On a rocking shaft, a lever sits below and the hub of a knife arm above. What I need is the piece between them, which sets how high the arm swings.

Heights are from the lever's upper face. The shaft is just under 20 mm in diameter. A fixed sheet guard covers the lever; its outer face is at 5.2 mm, and the shaft comes up through a round 28 mm hole in it. The arm sweeps over that guard 187 times a minute, so ISO 13854 asks for at least 25 mm between hub and guard for a finger. Every extra millimetre lengthens the overhang of the knife.

One M8 screw at the shaft's end clamps hub, spacer and lever with about 10 kN. Keys carry the torque. Flour and wet cloths reach this spot. We need 400 a year.

The finger gap sets the length. The guard's face is at 5.2 mm, and 25 more makes 30.2; I take 30.5, which leaves 25.3 mm and adds almost nothing to the knife's overhang.

The piece turns inside the guard's 28 mm hole, so it should be plain and round, with nothing that could catch a finger or drag flour in. An outside diameter of 25.4 mm leaves a ring of 1.3 mm in the hole. The bore is 20.1 mm, which slides over the shaft by hand.

That section is 189 mm², so the 10 kN clamp gives 53 N/mm², well within stainless 304. The steel also stands the wet cloths without a coating that the clamped faces would crush.

I have it turned from bar, since both end faces must be square to the bore. A skewed face would bend the shaft as the screw is tightened. There is no keyway, as the keys sit in lever and hub.

The model, in build123d:

```python
"""Hub spacer."""

from functools import cache
from build123d import *

UP = (Align.CENTER, Align.CENTER, Align.MIN)


@cache
def sleeve(bore, outside, length):
    """A washer, a spacer or a ring of a bearing."""
    with BuildPart() as p:
        Cylinder(outside / 2, length, align=UP)
        Cylinder(bore / 2, length, align=UP, mode=Mode.SUBTRACT)
    return p.part


BEARING_6004 = (20, 27, 42, 12)
COLLAR_D = 25.4
HUB_SPACER = (BEARING_6004[0] + 0.1, COLLAR_D, 30.5)  # on it hub and knife bar swing 25 clear of all that is fixed, as ISO 13854 asks for a finger

result = sleeve(*HUB_SPACER)
```
